- Purpose: to clamp the outer rings of two ball bearings in an aluminium block, so that a ball screw has no end float.
- Datum: the screw's axis, and x 0 at the outer bearing's free face, positive outward.
- Block: bore 13, its face at x 1. The face is free between 13 and 23 diameter, except for two 3.2 mm key holes, 9 mm to each side of the axis, and cored pockets that begin 8 mm above and 8.6 mm below the axis and reach about 7 mm to each side.
- Bearings: only the rings' outer part, beyond 10.5 diameter, may be touched. Inner rings and a spacer of 7.4 diameter turn inside.
- Belt case: has a 23 mm bore from x 1 to x 4 and must be centred by this part.
- Locknut: 13 diameter, from x 4.3 outward, turned with an 11 mm spanner that sweeps across this part's face.
- Behind the block are two M3 socket screws, 9 mm to each side of the axis on the horizontal line. A 2.5 mm key must reach them with this part fitted.
- Load: 136 N of push along the axis, plus 30 N of bearing preload.
- 4,000 a year.

The part must press on the rings and not on the block. Its spigot is therefore 1.3 mm long in a recess of 1 mm, and the flange stays 0.3 mm off the block. Tightening the screws always clamps the bearings.

It is round with holes, so it is turned from free-cutting steel and drilled. Steel keeps a flange of only 2.5 mm stiff. The flange ends at x 3.8, 0.5 mm short of the locknut.

Four M2 screws share 166 N, about 42 N each. They are countersunk, because the spanner passes over them.

They sit on a 17.2 mm circle, 35 degrees off the horizontal, which leaves room for two 3.2 mm key holes on that line. The bore of 10.5 mm clears everything that turns inside it.

The flange is 22.96 mm across and the spigot 12.96, so each centres in its bore with 0.04 mm of play.

The part in CadQuery (millimetres):

```python
"""Retainer. The flange stands on z = 0, the spigot below it presses on the outer rings.
The part's z is the brief's x less 1.3, and its y lies level; in the lists of spots, z is a height."""

import math
import cadquery as cq

AXIS_Z = 21  # height of the screw's axis in the product; it doesn't shape this part
CLEAR = {2: 2.4, 2.5: 2.9, 3: 3.4}  # ISO 273 clearance holes


def both_sides(*spots):
    """Spots (y, z) and their mirror images across y = 0."""
    return [(side * y, z) for y, z in spots for side in (1, -1)]


def above_below(*spots):
    """Spots (y, z) and their mirror images across z = 0."""
    return [(y, side * z) for y, z in spots for side in (1, -1)]


FIXED_BEARING = (5, 13, 4)
LIP_BORE = 10.5  # clears the inner rings
KEY_HOLE = 3.2  # for the key to the two M3 screws behind the block
NUT_SCREWS = both_sides((9, AXIS_Z))
RETAINER_D, RETAINER_T, RETAINER_SPIGOT, RETAINER_PLAY = 23, 2.5, 1.3, 0.04
RETAINER_PITCH = 17.2
RETAINER_ANGLE = math.radians(35)
RETAINER_SINK_D = 4.5
RETAINER_SCREWS = above_below(*both_sides((RETAINER_PITCH / 2 * math.cos(RETAINER_ANGLE), RETAINER_PITCH / 2 * math.sin(RETAINER_ANGLE))))
RING_EDGE = 0.3  # chamfer of retainer and spacer

retainer = (
    cq.Workplane("XY")
    .circle((RETAINER_D - RETAINER_PLAY) / 2)
    .extrude(RETAINER_T)
    .faces("<Z")
    .workplane(origin=(0, 0, 0))
    .circle((FIXED_BEARING[1] - RETAINER_PLAY) / 2)
    .extrude(RETAINER_SPIGOT)
    .faces("<Z or >Z")
    .edges()
    .chamfer(RING_EDGE)
    .faces(">Z")
    .workplane(origin=(0, 0, 0))
    .hole(LIP_BORE)
    .pushPoints([(z, y) for y, z in RETAINER_SCREWS])
    .cskHole(CLEAR[2], RETAINER_SINK_D, 90)
    .pushPoints([(0, y) for y, _ in NUT_SCREWS])
    .hole(KEY_HOLE)
)

result = retainer
```
